The control console of a mobile lifter stands behind its column, between two side walls. We need 60 walls a year. Positions are (distance behind the column, height above the console's foot), in mm.

1. Screw to the ends of six cross bars, 25 mm square and 137.3 mm long, with M6 threads at (12.5, 105), (12.5, 348), (12.5, 448), (12.5, 716), (159, 35) and (159, 415).
2. A folded cover fits between the walls. Its outside runs from (0, 0) to (173, 0), (173, 449), (36, 730) and (0, 730), and its edges must be hidden.
3. The feet of the push handles lie on the outside, under the screws at 105, 348 and 448. People push with up to 200 N.
4. On the near wall, a pendant's holder is fixed by two M4 x 6 screws at (62, 214) and (62, 234).
5. It is wiped daily.

The wall follows the cover's outline exactly, so the cover's edges end against its inner face. It is a flat piece: laser cut from 6.35 mm 6061-T6, then drilled and tapped in a jig.

The thickness serves two needs. The M4 screws of the pendant's holder get a full-depth thread without a nut behind, where cover and electrics leave little room. And under the handles' feet the plate is only clamped between foot and bar, so the push passes straight into the bars.

All six bar holes are plain 6.6 mm clearance holes, which let the bars settle before the screws are tightened.

Every hole goes right through and there are no bends, so the same piece turned over is the other wall. The far one then has two spare M4 threads, which are shut with short screws. That is cheaper than keeping two different parts.

The model, in OpenSCAD:

```openscad
// Console side.

$fn = 96;

G15 = 1.52;
G64 = 6.35;
CLEAR_6 = 6.6;
CONSOLE_H = 730;
CONSOLE_KNEE = 449;
CONSOLE_D = 173;
CONSOLE_CROWN = 36;
CORNER_R = 3;
BAR = 25;
HANDLE_BARS = [105, 348, 448];
TOP_BAR = CONSOLE_H - G15 - BAR / 2;
REAR_BARS = [35, 415];
REAR_BAR_X = CONSOLE_D - G15 - BAR / 2;
HOLDER_X = 62;
HOLDER_Z = 196;
HOLDER_BOLTS = [18, 38];
HOLDER_BOLT_D = 4;

CONSOLE_SCREWS = concat([[BAR / 2, TOP_BAR]], [for (h = REAR_BARS) [REAR_BAR_X, h]]);

// The outline runs past x = 0 before rounding, so the front corners are cut square.
module outline() {
    run = 2 * CORNER_R;
    intersection() {
        offset(r = CORNER_R) offset(delta = -CORNER_R)
            polygon([
                [-run, 0],
                [CONSOLE_D, 0],
                [CONSOLE_D, CONSOLE_KNEE],
                [CONSOLE_CROWN, CONSOLE_H],
                [-run, CONSOLE_H]
            ]);
        translate([0, -1]) square([CONSOLE_D + 1, CONSOLE_H + 2]);
    }
}

// Holes at these points
module drill(points, d) {
    for (p = points) translate(p) circle(d = d);
}

module side() {
    rotate([90, 0, 0])
        linear_extrude(height = G64, center = true)
            difference() {
                outline();
                drill(concat(CONSOLE_SCREWS, [for (h = HANDLE_BARS) [BAR / 2, h]]), CLEAR_6);
                drill([for (h = HOLDER_BOLTS) [HOLDER_X, HOLDER_Z + h]], HOLDER_BOLT_D);
            }
}

side();
```
